Five of these in each car battery collect the current of one cell's positive plates and pass it through the partition to the next cell. That makes 2.5 million a year.

Take x = 0 at the middle of the plate lugs, y = 0 at the middle of the cell and z = 0 at the top of the glass mats. Seven upright lugs, 17 mm wide and 1 thick, stand 5.4 apart along y and reach z = 6. Partitions face the cell at y = ±20.4 and lean outward by 0.5°. The one at +y has a hole 11 wide and 12.6 high, centred at z = 15; the next cell's conductor meets yours inside it, at y = 21.35. No acid may creep through.

Later a hot plate melts the partition's top down to z = 28.5. Expect 750 A for 30 s, at no more than 7 A/mm². The first set, for trying shapes and tools, must contain no lead.

Seven lugs have to become one conductor, and that conductor has to plug a hole. Casting it round the lugs joins all seven at once. Working straps are lead with 2% tin; the lead-free first set is die cast in zinc to the same shape.

The bar is 22 mm wide and 6 thick: 750 / 132 = 5.7 A/mm². Its underside is at z = 2, clear of the mats, so the lugs enter 4 mm and have 2 mm of metal over them.

A tab rises 23 mm from the bar's underside. Welding tongs bend it flat onto the partition and squeeze metal into the hole, leaving a dimple 9 across and 2.2 deep. The joint there is 113 mm²: 6.7 A/mm². At least 3.7 mm of tab bears on the wall all round the hole, which is the seal. The tab's top, at z = 25, stays 3.5 mm below the hot plate. As cast, its sides have 1.5° of draft.

The model, in OpenSCAD:

```openscad
// Positive strap. The welding tongs bend its tab flat onto the partition, where the whole face seals, and squeeze it into the hole.
// Here z = 0 is the bar's underside, 2 mm above the top of the mats, which is the brief's z = 0.
// CASE_Z, POS_Z and BAR_Z, and the z of cell_y() and lean(), are heights above the base of the battery's case.

$fn = 96;

DRAFT = 0.5;
SLOPE = tan(DRAFT);
CASE_Z = 152.5;
PITCH = 42.7;
PARTITION_T = 1.5;
FLOOR_T = 3.5;
RIB_H = 0.8;
POSITIVES = 7;
NEGATIVES = 8;
PLATE_H = 116;
NEG_T = 1.3;
POS_GRID_T = 1;
GRID_R = 1;
LUG_W = 17;
LUG_H = 9;
MAT_T = 1.5;
POS_Z = FLOOR_T + MAT_T;  // the positives stand in the fold of their mat
PLATE_PITCH = (PITCH - PARTITION_T - 2 * (CASE_Z - FLOOR_T) * SLOPE - 2 * RIB_H - NEG_T) / POSITIVES;
POS_YS = [for (k = [0 : POSITIVES - 1]) (k - (POSITIVES - 1) / 2) * PLATE_PITCH];
NEG_YS = [for (k = [0 : NEGATIVES - 1]) (k - (NEGATIVES - 1) / 2) * PLATE_PITCH];

BAR_W = 22;
BAR_L = 40.2;
BAR_T = 6;
BAR_Z = POS_Z + PLATE_H + 5;
CAST_DRAFT = 1.5;

TAB_T = 6;
TAB_H = 23;
TAB_R = 9;
WELD_W = 11;
WELD_L = 12.6;
WELD_H = 13;
DIMPLE_D = 9;
DIMPLE_DEPTH = 2.2;
FILLET_R = 1;

slope = tan(CAST_DRAFT);

function cell_y(z) = (PITCH - PARTITION_T) / 2 - (CASE_Z - z) * SLOPE;
function face(z) = cell_y(BAR_Z + z);
function back(z) = face(z) - TAB_T + 2 * z * slope;

// The lower edge of the plate at y in its cell. The stack fans out with the cell's draft.
module lean(y, z) {
    translate([0, y, z])
        rotate([-DRAFT * y / NEG_YS[NEGATIVES - 1], 0, 0])
            children();
}

module lug() {
    rotate([90, 0, 0])
        linear_extrude(POS_GRID_T, center = true)
            offset(r = GRID_R)
                offset(delta = -GRID_R)
                    translate([-LUG_W / 2, PLATE_H])
                        square([LUG_W, LUG_H]);
}

// What a strap is cast round: the lugs of one polarity.
module strap_inserts() {
    translate([0, 0, -BAR_Z])
        for (y = POS_YS)
            lean(y, POS_Z) lug();
}

// The bar and its tab, seen from the side.
module profile() {
    offset(r = -FILLET_R)
        offset(delta = FILLET_R)
            polygon([
                [-BAR_L / 2, 0],
                [face(0), 0],
                [face(TAB_H), TAB_H],
                [back(TAB_H), TAB_H],
                [back(BAR_T), BAR_T],
                [BAR_T * slope - BAR_L / 2, BAR_T]
            ]);
}

// The drafted front view. It runs on below the bar, so that only the top corners are round.
module outline() {
    below = 2 * TAB_R;
    bottom = BAR_W / 2 + below * slope;
    top = BAR_W / 2 - TAB_H * slope;
    offset(r = TAB_R)
        offset(delta = -TAB_R)
            polygon([[-bottom, -below], [bottom, -below], [top, TAB_H], [-top, TAB_H]]);
}

module weld() {
    translate([0, PITCH / 2, WELD_H])
        rotate([90, 0, 0])
            linear_extrude(PARTITION_T)
                hull()
                    for (side = [-1, 1])
                        translate([0, side * (WELD_L - WELD_W) / 2])
                            circle(d = WELD_W);
}

module dimple() {
    translate([0, back(WELD_H) + DIMPLE_DEPTH, WELD_H])
        rotate([90, 0, 0])
            cylinder(d = DIMPLE_D, h = 1.5 * DIMPLE_DEPTH);
}

difference() {
    union() {
        intersection() {
            rotate([90, 0, 90])
                linear_extrude(2 * BAR_W, center = true)
                    profile();
            rotate([90, 0, 0])
                linear_extrude(2 * BAR_L, center = true)
                    outline();
        }
        weld();
    }
    dimple();
    strap_inserts();
}
```
